- Joins a round bar to a robot's tool receiver, on one common axis. The bar carries a vacuum tool and must come out for service.
- Datum: the floor of the receiver's recess.
- Behind the datum: a 19 H8 clamping socket that takes 52 mm, with a 2 mm countersink at its mouth.
- In front of it: a 34 x 26 mm recess that must stop rotation.
- Bar: solid, 25 h9, square end. At least 35 mm of it must be held, without marking or drilling it.
- Room: 80 mm in front of the datum.
- Loads: 66 N m of bending at the socket's mouth, 33 N m sideways at the bar's end, 25 N m of twist on the bar. They repeat every ten seconds, two shifts a day.
- 60 needed yearly.

Bending passes through every section here, so sleeve, neck, flange and shank are one piece of 7075-T6, milled, bored and turned. The 18.95 mm shank sees 66,000 / 668 = 99 MPa. Its 2 mm root radius clears the countersink, but the notch raises the stress there about 1.65 times, to 163 MPa. 7075-T6 bears about 160 MPa over 500 million full reversals, so a load that fully reverses would leave no margin. The flange is 33.9 x 25.9 mm, with a 1 mm lead-in.

The bar sits 39 mm deep in a slit sleeve with an ear for two M6 screws. At 6 N m each they pull 10 kN together, and friction of 0.15 on both sides holds 10,000 × 2 × 0.15 × 0.0125 = 37 N m.

The ear closes only if a cross slit frees it from the solid end. That leaves about half a ring, so the sleeve is 37 mm outside with a 6 mm wall: 33,000 / 930 = 35 MPa sideways. The slit ends in a 9 mm drilled keyhole instead of a square root, where a crack would start. Fatigue there and at the shank's root needs a test.

CAD program (FreeCAD, mm):

```python
"""Coupling. Y runs from the sleeve's mouth, y = 0, toward the robot; the floor of the receiver's recess is at y = 70."""

import math

import FreeCAD as App
import Part
from FreeCAD import Vector

LEAD = 0.5  # lead-in chamfer of bores, pins and spigots
PLAY = 0.05  # running clearance, off the shaft
SLIT = 2
M6, M8, M10 = (6, 1, 5), (8, 1.25, 6.8), (10, 1.5, 8.5)
CLEAR = {M6: 6.6, M8: 9, M10: 11}  # clearance holes, ISO 273
COUNTERBORE = {M6: 11, M8: 14, M10: 17}
BAR_BORE = 25.05
SLEEVE_D, SLEEVE_L = 37, 47  # its wall at the cross slit carries the tool when the robot swings it sideways
SLEEVE_GRIP = 39  # bar's length in the sleeve
EAR_X, EAR_W, EAR_R, EAR_BLEND = 24, 22, 4, 8.5
EAR_SCREW_X = 17.5
EAR_SCREW_Y = (9, 28)
EAR_SEAT = 9
SAW_D, SAW_X = 63, -12  # the long slit runs out with the saw's curve, whose edge reaches SAW_X
KEYHOLE_D, KEYHOLE_X = 9, -7  # the cross slit ends in a drilled hole, which keeps its root from cracking
KEYHOLE_Y = SLEEVE_GRIP - KEYHOLE_D / 2  # flush with the bore's floor
NECK_D, NECK_L = 25, 14
FLANGE_W, FLANGE_H, FLANGE_L, FLANGE_R = 34, 26, 9, 2
FLANGE_PLAY, FLANGE_LEAD = 0.1, 1  # in the receiver's recess
FLANGE_Y = SLEEVE_L + NECK_L + FLANGE_L  # its rear face, from the sleeve's mouth
SHANK_D, SHANK_L, SHANK_NOSE = 19, 52, 3
SHANK_ROOT = 2
X, Y, Z = Vector(1, 0, 0), Vector(0, 1, 0), Vector(0, 0, 1)


def seat(d, depth, lead=LEAD):
    """A flat-bottomed bore with a lead-in."""
    mouth = Part.makeCone(d / 2 + lead, d / 2, lead, Vector(0, 0, 0), Y)
    return mouth.fuse(Part.makeCylinder(d / 2, depth - lead, Vector(0, lead, 0), Y))


def arc(start, centre, end):
    """The shorter arc round a centre."""
    middle = (start + end) * 0.5 - centre
    middle.normalize()
    return Part.Arc(start, centre + middle * (start - centre).Length, end).toShape()


def sleeve_outline():
    """The coupling's sleeve and its ear, seen along the bar."""
    r, w = SLEEVE_D / 2, EAR_W / 2
    blend_z = w + EAR_BLEND
    blend_x = -math.sqrt((r + EAR_BLEND) ** 2 - blend_z ** 2)
    t = r / (r + EAR_BLEND)

    def side(s):
        """Points of one half: on the circle, blend's centre, ear's flank, flank's end, corner's centre, ear's face."""
        return (
            Vector(blend_x * t, 0, s * blend_z * t),
            Vector(blend_x, 0, s * blend_z),
            Vector(blend_x, 0, s * w),
            Vector(-EAR_X + EAR_R, 0, s * w),
            Vector(-EAR_X + EAR_R, 0, s * (w - EAR_R)),
            Vector(-EAR_X, 0, s * (w - EAR_R)),
        )

    a, b = side(1), side(-1)
    return Part.Face(Part.Wire([
        arc(a[0], a[1], a[2]),
        Part.makeLine(a[2], a[3]),
        arc(a[3], a[4], a[5]),
        Part.makeLine(a[5], b[5]),
        arc(b[5], b[4], b[3]),
        Part.makeLine(b[3], b[2]),
        arc(b[2], b[1], b[0]),
        Part.Arc(b[0], Vector(r, 0, 0), a[0]).toShape(),
    ]))


def flange():
    w, h = FLANGE_W - FLANGE_PLAY, FLANGE_H - FLANGE_PLAY
    block = Part.makeBox(w, FLANGE_L, h, Vector(-w / 2, FLANGE_Y - FLANGE_L, -h / 2))
    block = block.makeFillet(FLANGE_R, [e for e in block.Edges if e.BoundBox.YLength > FLANGE_L / 2])
    return block.makeChamfer(FLANGE_LEAD, [e for e in block.Edges if e.CenterOfMass.y > FLANGE_Y - 1e-3])


sleeve = sleeve_outline().extrude(Y * SLEEVE_L)
neck = Part.makeCylinder(NECK_D / 2, NECK_L, Vector(0, SLEEVE_L, 0), Y)
shank_r = (SHANK_D - PLAY) / 2
shank = Part.makeCylinder(shank_r, SHANK_L, Vector(0, FLANGE_Y, 0), Y)
shank = shank.makeFillet(SHANK_NOSE, [e for e in shank.Edges if e.CenterOfMass.y > FLANGE_Y + SHANK_L - 1e-3])
coupling = sleeve.multiFuse([neck, flange(), shank]).removeSplitter()
root = [
    e for e in coupling.Edges
    if isinstance(e.Curve, Part.Circle)
    and abs(e.Curve.Radius - shank_r) < 1e-3
    and abs(e.CenterOfMass.y - FLANGE_Y) < 1e-3
]
coupling = coupling.makeFillet(SHANK_ROOT, root)

coupling = coupling.cut(seat(BAR_BORE, SLEEVE_GRIP))
for y in EAR_SCREW_Y:
    position = Vector(-EAR_SCREW_X, y, EAR_SEAT)
    coupling = coupling.cut(Part.makeCylinder(COUNTERBORE[M6] / 2, SLEEVE_D / 2, position, Z))
    coupling = coupling.cut(Part.makeCylinder(CLEAR[M6] / 2, EAR_SEAT, position, -Z))
    coupling = coupling.cut(Part.makeCylinder(M6[0] / 2, SLEEVE_D, position, -Z))

# long slit
saw_y = SLEEVE_GRIP - SLIT / 2
near, far = Vector(SAW_X, saw_y, -SLIT / 2), Vector(SAW_X - SAW_D, saw_y, -SLIT / 2)
saw = Part.Wire([
    Part.Arc(near, Vector(SAW_X - SAW_D / 2, saw_y + SAW_D / 2, -SLIT / 2), far).toShape(),
    Part.makeLine(far, far - Y * 2 * saw_y),
    Part.makeLine(far - Y * 2 * saw_y, near - Y * 2 * saw_y),
    Part.makeLine(near - Y * 2 * saw_y, near),
])
coupling = coupling.cut(Part.Face(saw).extrude(Z * SLIT))

# cross slit and its keyhole
keyhole_r = KEYHOLE_D / 2
bottom = -(SLEEVE_D + 2) / 2
slit_y = SLEEVE_GRIP - SLIT
top = Vector(KEYHOLE_X, SLEEVE_GRIP, bottom)
meet = Vector(KEYHOLE_X - math.sqrt(keyhole_r ** 2 - (slit_y - KEYHOLE_Y) ** 2), slit_y, bottom)
outer_low = Vector(KEYHOLE_X - EAR_X, slit_y, bottom)
outer_high = Vector(KEYHOLE_X - EAR_X, SLEEVE_GRIP, bottom)
keyhole = Part.Wire([
    Part.Arc(top, Vector(KEYHOLE_X + keyhole_r, KEYHOLE_Y, bottom), meet).toShape(),
    Part.makeLine(meet, outer_low),
    Part.makeLine(outer_low, outer_high),
    Part.makeLine(outer_high, top),
])
coupling = coupling.cut(Part.Face(keyhole).extrude(Z * (SLEEVE_D + 2)))

result = coupling.removeSplitter()
Part.show(result)
```
